The top and face of a delivery robot's head, 60 a year. It holds what people touch and hear, and leaves the cameras free.

Datum: the brow, where top and face meet, 948 mm up and 5 mm ahead of the axle. The top rises backward at 12.5 degrees; the face drops forward, 13 degrees off vertical.

- Separate trims close the sides, 335.2 mm apart, and the rear, 148.6 mm behind the axle at the middle, on a 640.6 mm radius with 95.6 mm corners.
- A bracket at 852 mm has screw holes 138 mm each side, 35 mm behind the axle, and 135 mm each side, 100 mm behind.
- Touchscreen: body 165 x 100 x 7 mm, raised glass 151 x 87 mm, centred 90 mm up the top. Clamp strips with 1.5 mm foam pads, squeezed to 1 mm, hold it; their screws are 89 mm each side, 60 and 120 mm up the top.
- A black pane, 148 x 2 mm, wraps the brow: 83 mm down, 32 mm back.
- Behind it, 16 mm lenses 50 mm each side, 920 mm up, and a 102 x 16 mm sensor at 879 mm.
- Speakers 122 mm each side, 34 mm down the face, screws 82 mm apart.
- Two key pads beside the screen, from 48 to 138 mm up the top: they start 87 mm each side, and reach out to 127 mm at the front and 116 mm at the rear.

With trims closing sides and rear, this is an angled shell of top and face, 3 mm thick. Its posts, seats and 300 speaker holes point in three directions, which no simple mould releases. At 60 a year I print it in resin, sand it and paint it.

Four 11 mm posts stand on the bracket, with 2.8 mm pilot holes for 3.5 mm screws.

The screen sits in a 152 x 88 mm opening with a bezel 0.8 mm deep. Its clamp posts end 11 mm under the surface: 3 mm of wall, 7 mm of screen and 1 mm of squeezed pad. The 8.2 mm pilot holes leave 1.8 mm of skin, because the key pads' recesses lie above them.

Behind the foot of the pane the face steps back, so a straight seat is added behind the pane, 3 mm thick and 3 mm wider each side. Openings of 26 mm and 108 x 23 mm clear lenses and sensor. The key pads lie in recesses 1 mm deep.

The model, in CadQuery:

```python
"""Head cover. The origin lies on the floor, under the middle of the axle, with -Y ahead and Z up; the brow is at y = -5, z = 948."""

import math
import cadquery as cq

WALL = 3
BOND = 0.1
HEAD_HALF = 167
TOP_SLOPE = 12.5
BROW, CREASE, LEDGE, NECK = (-5, 948), (-19, 888), (-16, 868), (-25, 860)
HEAD_FRONT, HEAD_REAR = (300, 480, 90), (148, 640, 95)
WINDOW_HALF, WINDOW_T, WINDOW_Z, WINDOW_Y, BROW_R = 74, 2, 867, 27, 6
SCREEN, SCREEN_AT, BEZEL, CLAMP_X, CLAMP_PITCH = (152, 88), 90, (5, 0.8), 89, 60
SCREEN_T, SCREEN_PAD_T = 7, 1
CLAMP_DEPTH = WALL + SCREEN_T + SCREEN_PAD_T
PAD = ((87, 48), (127, 48), (116, 138), (87, 138))
SPEAKER_X, SPEAKER_AT, SPEAKER_PITCH, SPEAKER_DEPTH = 122, -34, 82, 10
CAMERA_X = 50
FRONT_CAMERA_Z = 920
DEPTH_Z = 879
HEAD_Z = 850
HEAD_T = 2
HEAD_TOP = HEAD_Z + HEAD_T
HEAD_BOSSES = ((-138, 35), (138, 35), (-135, 100), (135, 100))
PILOT = {2.2: 1.8, 2.9: 2.3, 3.5: 2.8}


def four(x, y):
    return [(-x, -y), (x, -y), (-x, y), (x, y)]


def rods(d, points, z, depth, plane="XY"):
    """Round posts or holes, from z down by depth (up, if it is negative)."""
    return cq.Workplane(plane).workplane(offset=z).pushPoints(points).circle(d / 2).extrude(-depth)


def beyond(origin, normal):
    """Everything on the far side of a plane across the body."""
    return cq.Workplane(cq.Plane(origin, (1, 0, 0), normal)).rect(3000, 3000).extrude(1000)


def quarter(half, apex, radius, corner):
    """A quarter of the plan: the end of the flank, the middle and the end of the corner arc, and the apex."""
    cx = half - corner
    rise = math.sqrt((radius - corner) ** 2 - cx ** 2)
    cy, turn = apex - radius + rise, math.atan2(rise, cx)
    return [(half, cy), *[(cx + corner * math.cos(a), cy + corner * math.sin(a)) for a in (turn / 2, turn)], (0, apex)]


def head_plan():
    """The plan of the head, at the neck; each end is (apex, radius, corner radius)."""
    rear = quarter(HEAD_HALF, *HEAD_REAR)
    front = [(-x, -y) for x, y in quarter(HEAD_HALF, *HEAD_FRONT)]
    outline = cq.Workplane("XY", origin=(0, 0, NECK[1])).moveTo(-front[0][0], front[0][1])
    for a, b, c, d in (rear, front):
        e, f, g = [(-x, y) for x, y in (c, b, a)]
        outline = outline.lineTo(*a).threePointArc(b, c).threePointArc(d, e).threePointArc(f, g)
    return outline.close()


def top_z(y):
    return BROW[1] + (y - BROW[0]) * math.tan(math.radians(TOP_SLOPE))


TOP = cq.Plane((0, *BROW), (1, 0, 0), (0, -math.sin(math.radians(TOP_SLOPE)), math.cos(math.radians(TOP_SLOPE))))
FACE = cq.Plane((0, *BROW), (1, 0, 0), (0, CREASE[1] - BROW[1], BROW[0] - CREASE[0]))


def brow(inset, straight, half):
    """The side profile of the head, with the undercut band or, as at the window, running straight down; half to each side."""
    run = (CREASE[0] - BROW[0]) / (CREASE[1] - BROW[1])
    foot = [(BROW[0] + run * (840 - BROW[1]), 840)] if straight else [CREASE, LEDGE, (NECK[0], NECK[1] + 3), (NECK[0], 840)]
    profile = cq.Workplane("YZ", origin=(-half, 0, 0)).polyline([(220, 840), (220, top_z(220)), BROW, *foot]).close()
    if inset:
        profile = profile.offset2D(-inset, "intersection")
    body = profile.extrude(2 * half)
    return body.edges(cq.selectors.NearestToPointSelector((0, *BROW))).fillet(BROW_R - inset)


def window_pane(grow):
    return (
        brow(-grow, True, WINDOW_HALF + 3 * grow)
        .cut(brow(WINDOW_T + grow, True, 100))
        .cut(beyond(FACE.toWorldCoords((0, WINDOW_Z - BROW[1] - 2 - 3 * grow)), FACE.yDir * -1))
        .cut(beyond(TOP.toWorldCoords((0, WINDOW_Y - BROW[0] + 3 * grow)), TOP.yDir))
    )


def on_face(z):
    """How far up the face of the head a height lies, from the brow (negative below it)."""
    return (z - BROW[1]) / FACE.yDir.z


def clamp_screws():
    return [(x, SCREEN_AT + y) for x, y in four(CLAMP_X, CLAMP_PITCH / 2)]


def speaker_screws():
    return [(x + way * SPEAKER_PITCH / 2, SPEAKER_AT) for x in (-SPEAKER_X, SPEAKER_X) for way in (-1, 1)]


def rounded_pocket(plane, y, width, height, radius, depth):
    return (
        cq.Workplane(plane)
        .center(0, y)
        .rect(width, height)
        .extrude(-depth)
        .edges(cq.selectors.ParallelDirSelector(plane.zDir))
        .fillet(radius)
    )


def pad_pocket(grow):
    return (
        cq.Workplane(TOP)
        .polyline(PAD)
        .close()
        .offset2D(grow, "intersection")
        .extrude(-1)
        .edges(cq.selectors.ParallelDirSelector(TOP.zDir))
        .fillet(4 + grow)
    )


seat_half = WINDOW_HALF + WALL
seat = (
    brow(0, True, seat_half)
    .cut(brow(WINDOW_T + WALL, True, seat_half))
    .cut(beyond((0, WINDOW_Y + 4, 0), (0, 1, 0)))
)
posts = rods(11, HEAD_BOSSES, HEAD_TOP, -160).cut(beyond(TOP.toWorldCoords((0, 0, -1)), TOP.zDir))

cover = (
    brow(0, False, HEAD_HALF + 1)
    .cut(brow(WALL, False, HEAD_HALF + 1))
    .union(seat)
    .intersect(head_plan().extrude(200))
    .union(posts)
    .union(rods(8, clamp_screws(), -1, CLAMP_DEPTH - 1, TOP))
    .union(rods(7, speaker_screws(), -1, SPEAKER_DEPTH - 1, FACE))
)

cover = (
    cover.cut(window_pane(BOND))
    .cut(rounded_pocket(TOP, SCREEN_AT, *SCREEN, 2, WALL))
    .cut(rounded_pocket(TOP, SCREEN_AT, SCREEN[0] + 2 * BEZEL[0], SCREEN[1] + 2 * BEZEL[0], 3, BEZEL[1]))
)
pad = pad_pocket(0.2)
cover = cover.cut(pad).cut(pad.mirror("YZ"))

cameras = [(x, on_face(FRONT_CAMERA_Z)) for x in (-CAMERA_X, CAMERA_X)]
grille = [(x + 4.6 * (i + j % 2 / 2 - 7.25), SPEAKER_AT + 4.4 * (j - 4.5)) for x in (-SPEAKER_X, SPEAKER_X) for i in range(15) for j in range(10)]
cover = (
    cover.cut(rods(26, cameras, 0, 12, FACE))
    .cut(rounded_pocket(FACE, on_face(DEPTH_Z) + 1, 108, 23, 3, 12))
    .cut(rods(2.4, grille, 1, WALL + 2, FACE))
    .cut(rods(PILOT[2.9], clamp_screws(), -CLAMP_DEPTH, -8.2, TOP))
    .cut(rods(PILOT[2.9], speaker_screws(), -SPEAKER_DEPTH, -8.2, FACE))
    .cut(rods(PILOT[3.5], HEAD_BOSSES, HEAD_TOP, -12.5))
)

result = cover
```
